Design one jaw of a pair of folding pliers. Its partner is the same shape, turned over about the centre line, except that its rivet hole is 5 mm: the rivet runs in this jaw, and its 5 mm tail is staked in the partner.

Datum: the jaw rivet's axis, jaws shut, y along the centre line to the tips.
- Rivet: 6.42 mm shank, with an 8 mm, 90 degree countersunk head that must lie flush.
- Handle pivot: 5.9 mm barrel at (9.1, -16), where spacers clamp a 6.2 mm thickness.
- The handle stands 9.5 degrees out from -y. Its stop, 6.2 x 1.2 mm, ends level with that pivot, 6.5 mm inward of it, and pushes along the handle with 2,620 N. The handle also folds outward by 170.5 degrees.
- With the jaws 40 degrees open, a 4.2 mm opening spring lies 11.3 mm below the rivet, between seats 20 mm apart.

The jaw grips flat and round work and cuts 2 mm soft wire. The hand gives 300 N, 80 mm from the rivet. Folded, the head passes between blades 6.8 mm apart. It gets wet. We need 200,000 a year.

The jaw needs a half-thickness joint, a blind spring seat and a thick tang in one piece, so it is investment cast in stainless 420 and hardened to 50 HRC. The rivet and pivot bores are reamed first; the lap and cutter are ground afterwards.

- **Joint:** an 18 mm boss fills the upper half. The lap stands 0.02 mm off the middle, so the two jaws run 0.04 mm apart.
- **Nose:** 42.5 mm long, tapering to 2.6 mm thick at flat tips. A toothed hollow takes round work. At 565 N on the tip, its weakest section sees about 550 MPa.
- **Cutter:** it reaches 0.8 mm past the centre line in its own half, so the two edges shear past each other. It ends 15.5 mm from the rivet, where the hand's force is multiplied five times.
- **Tang:** its end is round at 6.2 mm, which the handle's stop clears by 0.3 mm as it folds. A step takes the stop end-on.
- **Corners:** 0.8 mm radii where the boss meets nose and tang, against cracks in the quench.

CAD program (CadQuery, mm):

```python
"""Jaw. Its boss and cutter lie in the upper half. With stock on the lap, it is the casting."""

from math import cos, radians, sin, sqrt, tan
import cadquery as cq

BORE = 6
OPEN, SPLAY = 20, 9.5  # each jaw from the centre line; each handle, with the jaws shut
JAW_T, JAW_L = 6.2, 42.5
TIP_T, JAW_PLAY = 2.6, 0.02
BOSS_R, BOSS_ROOM, HEEL_R, HEEL_ANGLE = 9, 9.3, 11.4, 157
TANG, TANG_FACE = (9.1, -16), 1.2  # its pivot, and its face toward the other tang
CUTTER_ROOT, CUTTER_EDGE, CUTTER_END = -2, 0.8, 15.5
CUTTER_WEB = [(CUTTER_ROOT, BOSS_R + 1), (0, BOSS_R - 1), (1.8, BOSS_R - 0.3), (CUTTER_EDGE, BOSS_R + 1)]  # backs the cutter's root
CUTTER_BEVEL = (BOSS_R + 1.6, CUTTER_END), 0.08, 45  # from and to y, height at the edge, angle
HEEL = (HEEL_R * cos(radians(HEEL_ANGLE)), HEEL_R * sin(radians(HEEL_ANGLE)))
SHOULDER_ANGLE = 180 - HEEL_ANGLE - 2 * OPEN
SHOULDER = (HEEL_R * cos(radians(SHOULDER_ANGLE)), HEEL_R * sin(radians(SHOULDER_ANGLE)))
ROOT_R = 0.8
LAP_CORNERS = [  # x, y, turn
    *[(BOSS_ROOM * cos(radians(angle)), BOSS_ROOM * sin(radians(angle)), angle) for angle in (HEEL_ANGLE, SHOULDER_ANGLE)],
    (TANG_FACE, -sqrt(BOSS_ROOM**2 - TANG_FACE**2), 0),
]
GRIP_TEETH = [(-1.9, 16.7), (-3.1, 17.5), (-2.4, 18.7), (-3.1, 19.7), (-2.2, 20.9), (-2.7, 21.9), (-1.8, 23), (-2.2, 24.1), (-1.2, 25.1), (-1.4, 26.3), (-0.6, 27.2), (-0.7, 28.3), (0, 29.5)]
NOSE = [(0, 0), (CUTTER_ROOT, 4), (CUTTER_ROOT, 16.2), *GRIP_TEETH, (0, JAW_L, 0.3), (-1.9, JAW_L), (-8.7, 20, 50), HEEL]
RIVET_HEAD = 8
RIVET_BORE = 6.5
SEAT_D, SEAT_X, SEAT_Y = 4.5, 10, -11.3  # the spring's blind hole, with the jaws open
WEB_Y = 6.5
TANG_END_R = WEB_Y - 0.3  # the tongue swings clear of it
TANG_NECK = [(TANG[0] + TANG_END_R, TANG[1]), (TANG[0] + WEB_Y, -13), (TANG[0] + WEB_Y, -10.5, 1), (12.1, -8, 1), (11.9, -5.2, 5)]
RUN_OUT = 0.5


def rounded(workplane, corners):
    """A closed profile through corners (x, y), or (x, y, radius) where they are round. The first is sharp."""
    points = [cq.Vector(*c[:2]) for c in corners]
    profile = workplane.moveTo(*corners[0])
    for k, corner in enumerate(corners[1:], 1):
        if len(corner) == 2:
            profile = profile.lineTo(*corner)
            continue
        back, ahead = ((points[i % len(points)] - points[k]).normalized() for i in (k - 1, k + 1))
        half = back.getAngle(ahead) / 2
        steps = (back * (1 / tan(half)), (back + ahead) * ((1 - sin(half)) / sin(2 * half)), ahead * (1 / tan(half)))
        start, middle, end = ((points[k] + step * corner[2]).toTuple()[:2] for step in steps)
        profile = profile.lineTo(*start).threePointArc(middle, end)
    return profile.close()


bore = RIVET_BORE
stock = 0

half = JAW_T / 2
base = cq.Workplane("XY", origin=(0, 0, -half))
side = rounded(
    cq.Workplane("YZ", origin=(-HEEL_R, 0, 0)),
    [(-1, -half), (BOSS_ROOM + 2, -half, 30), (JAW_L, -TIP_T / 2), (JAW_L, TIP_T / 2), (BOSS_ROOM + 2, half, 30), (-1, half)],
).extrude(2 * HEEL_R)
jaw = rounded(base, NOSE).extrude(JAW_T).intersect(side)
jaw = (
    jaw.faces().filter(lambda f: f.normalAt().x < -0.9)
    .edges().filter(lambda e: abs(e.Center().z) > 1)
    .chamfer(0.8)
)

# Tang: the open handle's tongue butts on its step, the folded handle's lies on the flat of its neck
step = (TANG_FACE, TANG[1] - (TANG[0] - TANG_FACE) * tan(radians(SPLAY)))  # level with the pivot, to leave metal over the spring's seat
step_root = (TANG[0] - TANG_END_R * cos(radians(SPLAY)), TANG[1] - TANG_END_R * sin(radians(SPLAY)), 0)
tang_end = cq.Workplane("XY", origin=(*TANG, -half)).circle(TANG_END_R).extrude(JAW_T)
tang = (
    rounded(cq.Workplane("XY", origin=(0, 0, -half)), [(0, 0), (TANG_FACE, -4), step, TANG, *TANG_NECK, SHOULDER])
    .extrude(JAW_T)
    .union(tang_end)
    .edges(cq.selectors.NearestToPointSelector(step_root))
    .fillet(WEB_Y - TANG_END_R)
)

# Boss
jaw = jaw.union(cq.Workplane("XY").cylinder(JAW_T, BOSS_R)).union(tang)
roots = [jaw.edges(cq.selectors.NearestToPointSelector((x, y, 0))).val() for x, y, _ in LAP_CORNERS]
jaw = jaw.newObject(roots).fillet(ROOT_R)

# Half lap: its corners are chamfered, to clear the other jaw's boss
jaw = jaw.cut(cq.Workplane("XY", origin=(0, 0, JAW_PLAY - stock)).circle(BOSS_ROOM).extrude(-JAW_T))
for x, y, turn in LAP_CORNERS:
    jaw = jaw.cut(
        cq.Workplane("XY", origin=(x, y, JAW_PLAY))
        .transformed(rotate=(0, 0, turn))
        .polygon(4, 2 * ROOT_R)
        .extrude(-JAW_T)
    )

# Wire cutter: it passes the other jaw's like a shear
cutter = (
    cq.Workplane("XZ")
    .polyline([(CUTTER_ROOT, JAW_PLAY - stock), (CUTTER_EDGE, JAW_PLAY - stock), (CUTTER_EDGE, 0.45), (CUTTER_ROOT, half - 0.3)])
    .close()
    .extrude(-CUTTER_END)
)
web = cq.Workplane("XY", origin=(0, 0, JAW_PLAY - stock)).polyline(CUTTER_WEB).close().extrude(half / 2 + stock)
jaw = jaw.union(cutter).union(web)

seat = (
    cq.Workplane("YZ", origin=(0, SEAT_Y, 0))
    .circle(SEAT_D / 2)
    .extrude(SEAT_X)
    .rotate((0, 0, 0), (0, 0, 1), -OPEN)
)
jaw = jaw.cut(seat)

if not stock:
    (start, end), z, angle = CUTTER_BEVEL
    width = 4
    rise = width * tan(radians(angle))
    bevel = (
        cq.Workplane("XZ", origin=(CUTTER_EDGE, start - RUN_OUT, 0))
        .polyline([(1, z), (0, z), (-width, z + rise), (-width, z + rise + 1), (1, z + rise + 1)])
        .close()
        .extrude(-(end - start + 2 * RUN_OUT))
    )
    jaw = (
        jaw.cut(bevel)
        .copyWorkplane(cq.Workplane("XY", origin=(0, 0, half)))
        .cskHole(bore, RIVET_HEAD, 90)
        .pushPoints([TANG])
        .hole(BORE)
    )

result = jaw
```
